This part frames the worktop of a test bench on its front and both sides, and takes the knocks from chairs and trolleys. Take the top of the steel frame as zero height. The frame is 1,196 mm wide and 708 mm deep, with vertical outer faces and corners rounded to 4 mm. The worktop lies on it, 12 mm thick and 1 mm short of the frame's faces at the front and sides, and its surface should end flush with the surround. At the front another cover begins 28 mm below zero. The rear stays open for a housing and its panels. People lean over the edge with bare forearms. Build rate: 20 a year.

People lean on this edge, so I want no joints at the front corners. One strip of 2 mm DC01, folded twice into a U, goes round front and sides in a single piece. Three separate strips would need two corner welds ground smooth in full view.

The strip is 38 mm high. Twelve of these stand above the frame and meet the worktop's surface; the other 26 lap the tubes and give the stitch welds their place. Its lower edge then ends 2 mm above the front cover.

The inside faces are 1,196 mm apart, the frame's own width, so the rim lies flat against it. The bends have a 2 mm inside radius and 4 mm outside, which leaves a small gap at the frame's rounded corners but no sharp corner for an arm. The top edge, where forearms lie, is another matter: the bends don't reach it, and square, as the laser leaves it, it could cut skin. So every cut edge is brushed round to 0.3 mm from both faces while the strip is still flat. The powder coat gains too, as it would draw thin over a square edge. The legs run the full depth and end level with the frame's rear face.

It is laser-cut, brushed, folded, welded on and powder coated with the frame.

CAD program (FreeCAD, mm):

```python
"""Rim. Its top edge is z = 0 here, 12 mm above the top of the frame."""

import FreeCAD as App
import Part
from FreeCAD import Vector

HALF_WIDTH, RIM_T, RIM_H = 600, 2, 38
Y_FRONT, Y_BACK = -333, 375


def round_front(box, radius):
    """The box with its two upright front edges rounded."""
    edges = [e for e in box.Edges if e.CenterOfMass.y < Y_FRONT + 1 and abs(e.CenterOfMass.x) > 1]
    return box.makeFillet(radius, edges)


# A folded sheet; the inside radius is RIM_T
outer = Part.makeBox(2 * HALF_WIDTH, Y_BACK - Y_FRONT + RIM_T, RIM_H,
                     Vector(-HALF_WIDTH, Y_FRONT - RIM_T, -RIM_H))
# The inner block runs 1 mm out at the back, top and bottom for a clean cut
inner = Part.makeBox(2 * (HALF_WIDTH - RIM_T), Y_BACK - Y_FRONT + 1, RIM_H + 2,
                     Vector(-HALF_WIDTH + RIM_T, Y_FRONT, -RIM_H - 1))
rim = round_front(outer, 2 * RIM_T).cut(round_front(inner, RIM_T))  # every cut edge is brushed round to 0.3 from both faces, before folding and coating; not drawn

result = rim
Part.show(result)
```
